Still housing of a drilling head whose rotor turns inside it. Sizes in mm; z = 0 is the front cover's outer face, positive toward the drill.

- Bearings: 72 outside, z −26.5 to −53.5; an M75 × 1 ring nut clamps their outer rings from behind.
- Front cover: rim 168, spigot 155.85, z −5 to −11; M3 × 8 screws on a 162.5 circle at −5, 60, 120, 180, 240, 300°.
- Rear cover: 80 to 155.85 across, z −50 to −58; four M4 × 16 on a 93 circle from 70°, 4 mm dowel at 300°.
- Bonded ferrite ring, in four segments: 94 to 126 across, rear face z −36. A 132 disc spins ahead of it and carries a like ring, bonded on, across a 0.4 air gap; the two make a rotary transformer.
- Circuit board, on spacers on the rear cover: 108 to 153 across, front z −44.4; tall parts, and a radio that needs a clear way forward, at radius 71, 158–185° and 338–365°.
- Two 6 × 12 contact blocks, radius 70, at 90° and 270°, link ferrite side and board.
- Cables enter through the rear cover at radius 49.5, 127.5°; an earth lug is screwed to the cover's front at radius 50, 103°.
- Sealing air must pass the bearings.
- 10 Nm if a bearing seizes; 20 a year.

The drum has to hold bearings, ferrite and two covers true to one axis, at little load. I turn it from 6061 bar and mill the pockets; 20 a year pays for no casting.

A hub round the bearings and an outer wall of 4 to 4.5 mm, 6 at the front rim, are joined by one web. The web is 2.5 thick under the ferrite and 3.3 outside it, so a 0.8 lip centres the ring. The hub is 88 across there, 3 clear of the ferrite's bore. Behind the web it widens to 105 and forms a ledge at z −50, on which the rear cover seats and screws down, inside the bore of the board that it carries.

The front bearing stops on a 66 mm shoulder at z −26.5, so the ferrite's position depends only on two machined faces and a glue line. Four 8 mm flutes cut into the bearing seat carry the air rearward. Slots in the web clear the board's tall parts, its radio and the contact blocks, and a 12 mm wide bay in the ledge lets the cables through.

The part in CadQuery (millimetres):

```python
"""Drum. Wall and bearing hub, joined by a web: the transformer lies ahead of the web, 3 clear of the hub, and the stator board behind it."""

import math
import cadquery as cq

CLOSE = 0.02
GLUE = 0.1
SPIGOT_PLAY = 0.15
BREAK, LEAD = 0.3, 0.5
PITCH = {2.5: 0.45, 3: 0.5, 4: 0.7, 5: 0.8, 10: 1.5}
RIM_D, RIM_BACK, DRUM_D, DRUM_BACK = 168, -14, 164, -58
COVER_SEAM = -5
DRUM_BORE = 156
COVER_CIRCLE = 162.5
COVER_SCREW = (3, 8)
COVER_ANGLES = (-5, 60, 120, 180, 240, 300)  # one screw stands off the pattern and clocks the cover
POCKET_D, HUB_D, HUB_FRONT, BOSS_D, BOSS_BACK = 155, 88, -22.5, 80, -62.5
WEB_T, WEB_LIP, WEB_SLOT, WEB_SLOT_R, WEB_SLOT_ARCS = 2.5, 0.8, 12, 71, ((158, 185), (338, 365))
FLOOR = -50
LEDGE_D = 105
BAY_ARC = (104, 130)
REAR_SCREW, REAR_SCREWS, REAR_CIRCLE, REAR_SCREW_ANGLE, REAR_DOWEL_ANGLE = (4, 16), 4, 93, 70, 300
BEARING_D = 72
BEARING_W = 12
SPACER_W, SEAT_FRONT, SHOULDER_BORE = 3, -26.5, 66
SPACER_BACK = SEAT_FRONT - BEARING_W - SPACER_W
SEAT_BACK = SPACER_BACK - BEARING_W
REAR_SEAL_D = 75
REAR_SEAL_RELIEF = 76
AIR_FLUTE_D = 8
AIR_FLUTE_CIRCLE = 67.6
AIR_FLUTES = 4
AIR_FLUTE_END = SEAT_BACK - 1
RELIEF_W = 3
COIL_CONTACT_R = 70
COIL_CONTACT_BODY = (6, 12)
HEAD_BACK = -17.5
SHANK_DOWEL = (4, 10)
FERRITE_D = 126
FERRITE_H = 7
AIR_GAP = 0.4
POWER_COIL = (99.5, 107.5)
SUPPLY_COIL = (116, 121)
FERRITE_PLAY = 0.2
COIL_EXITS = ((sum(POWER_COIL) / 4, 90), (sum(SUPPLY_COIL) / 4, 270))  # radius, angle
DISC_T = 4
DISC_BACK = HEAD_BACK - DISC_T
WEB_FRONT = DISC_BACK - 2 * (FERRITE_H + GLUE) - AIR_GAP  # glass beads in the adhesive set both glue lines
WEB_BACK = WEB_FRONT - WEB_T
DUCT_R = 49.5


def polar(radius, angle, across=0.0):
    """x and y of a point at this radius and angle, moved square to the radius by across."""
    c, s = math.cos(math.radians(angle)), math.sin(math.radians(angle))
    return radius * c - across * s, radius * s + across * c


def circle_of(diameter, count, first=0):
    return [polar(diameter / 2, first + 360 * k / count) for k in range(count)]


def tap_depth(screw, grip):
    """The thread runs two pitches past the tip of a screw that clamps this grip."""
    return screw[1] - grip + 2 * PITCH[screw[0]]


def turned(*corners):
    """The half section revolved about z. A corner is (diameter, z) or (diameter, z, chamfer)."""
    ends = [cq.Vector(d / 2, z) for d, z, *_ in corners]
    points = []
    for k, (_, _, *edge) in enumerate(corners):
        corner = ends[k]
        if edge:
            for neighbour in (ends[k - 1], ends[(k + 1) % len(ends)]):
                points.append(corner + (neighbour - corner).normalized() * edge[0])
        else:
            points.append(corner)
    return cq.Workplane("XZ").polyline(points).close().revolve(360, (0, 0, 0), (0, 1, 0))


def blind_hole(d, depth, pitch=0.0, point=140):
    """Cutter for a hole from z = 0 down, with the drill's point. With a pitch it is tapped to depth and drilled two pitches further."""
    core, bottom = d - pitch, -depth - 2 * pitch
    step = [(d, -depth), (core, -depth)] if pitch else []
    return turned((0, 0), (d, 0), *step, (core, bottom), (0, bottom - core / 2 / math.tan(math.radians(point / 2))))


def tapped_hole(screw, grip):
    return blind_hole(screw[0], tap_depth(screw, grip), PITCH[screw[0]])


def arc_slot(z, radius, start, end, width):
    """Outline of a round-ended slot along an arc about z."""
    inner, outer, middle = radius - width / 2, radius + width / 2, (start + end) / 2
    return (
        cq.Workplane("XY", origin=(0, 0, z))
        .moveTo(*polar(outer, start))
        .threePointArc(polar(outer, middle), polar(outer, end))
        .threePointArc(polar(radius, end, width / 2), polar(inner, end))
        .threePointArc(polar(inner, middle), polar(inner, start))
        .threePointArc(polar(radius, start, -width / 2), polar(outer, start))
        .close()
    )


COVER_SCREW_AT = [polar(COVER_CIRCLE / 2, a) for a in COVER_ANGLES]
REAR_SCREW_AT, REAR_DOWEL_AT = circle_of(REAR_CIRCLE, REAR_SCREWS, REAR_SCREW_ANGLE), polar(REAR_CIRCLE / 2, REAR_DOWEL_ANGLE)
AIR_FLUTE_AT = circle_of(AIR_FLUTE_CIRCLE, AIR_FLUTES)
DOWEL_DEPTH = 5  # of the rear cover's dowel, which is bonded into the drum
REAR_T = FLOOR - DRUM_BACK
LIP_FRONT = WEB_FRONT + WEB_LIP
DRUM_POCKETS = {  # inner and outer diameter, top, floor
    "the transformer's room": (HUB_D, POCKET_D, HUB_FRONT, LIP_FRONT), "the ferrite's seat": (HUB_D, FERRITE_D + FERRITE_PLAY, LIP_FRONT, WEB_FRONT),
    "the rear cover's seat": (BOSS_D - SPIGOT_PLAY, DRUM_BORE, DRUM_BACK, FLOOR), "the board's room": (LEDGE_D, DRUM_BORE, FLOOR, WEB_BACK)}


def drum_blank():
    boss, thread_end = BOSS_D - SPIGOT_PLAY, SEAT_BACK - RELIEF_W
    return turned(
        (RIM_D, COVER_SEAM, 0.2), (RIM_D, RIM_BACK, BREAK), (DRUM_D, RIM_BACK), (DRUM_D, DRUM_BACK, BREAK),
        (boss, DRUM_BACK), (boss, BOSS_BACK, LEAD), (REAR_SEAL_D, BOSS_BACK, BREAK), (REAR_SEAL_D, thread_end),
        (REAR_SEAL_RELIEF, thread_end), (REAR_SEAL_RELIEF, SEAT_BACK), (BEARING_D, SEAT_BACK, LEAD), (BEARING_D, SEAT_FRONT),
        (SHOULDER_BORE, SEAT_FRONT, BREAK), (SHOULDER_BORE, HUB_FRONT), (DRUM_BORE, HUB_FRONT), (DRUM_BORE, COVER_SEAM, LEAD))


drum = drum_blank()
for hub, wall, top, floor in DRUM_POCKETS.values():
    drum = drum.cut(cq.Workplane("XY", origin=(0, 0, top)).circle(wall / 2).circle(hub / 2).extrude(floor - top))
drum = (
    drum.edges("%CIRCLE")
    .filter(lambda e: abs(2 * e.radius() - DRUM_BORE) < 0.01 and abs(e.Center().z - DRUM_BACK) < 0.01)
    .chamfer(LEAD)
)

for start, end in WEB_SLOT_ARCS:  # one slot for the board's tall parts, one over its radio
    drum = drum.cut(arc_slot(WEB_BACK, WEB_SLOT_R, start, end, WEB_SLOT).extrude(LIP_FRONT - WEB_BACK))
for _, angle in COIL_EXITS:
    drum = drum.cut(
        cq.Workplane("XY", origin=(0, 0, WEB_BACK))
        .center(*polar(COIL_CONTACT_R, angle))
        .slot2D(COIL_CONTACT_BODY[1] + GLUE, COIL_CONTACT_BODY[0] + GLUE, angle + 90)
        .extrude(LIP_FRONT - WEB_BACK)
    )
# bay in the ledge for the harness and the earth lug
drum = drum.cut(arc_slot(FLOOR, DUCT_R, *BAY_ARC, WEB_SLOT).extrude(WEB_BACK - FLOOR))

drum = drum.cut(
    cq.Workplane("XY", origin=(0, 0, HUB_FRONT))
    .pushPoints(AIR_FLUTE_AT)
    .circle(AIR_FLUTE_D / 2)
    .extrude(AIR_FLUTE_END - HUB_FRONT)
)

cover_hole = tapped_hole(COVER_SCREW, -COVER_SEAM - COVER_SCREW[0])
for x, y in COVER_SCREW_AT:
    drum = drum.cut(cover_hole.translate((x, y, COVER_SEAM)))

rear_hole = tapped_hole(REAR_SCREW, REAR_T).rotate((0, 0, 0), (1, 0, 0), 180)
for x, y in REAR_SCREW_AT:
    drum = drum.cut(rear_hole.translate((x, y, FLOOR)))

dowel_hole = blind_hole(SHANK_DOWEL[0] + CLOSE, DOWEL_DEPTH + 1).rotate((0, 0, 0), (1, 0, 0), 180)
drum = drum.cut(dowel_hole.translate((*REAR_DOWEL_AT, FLOOR)))

result = drum
```
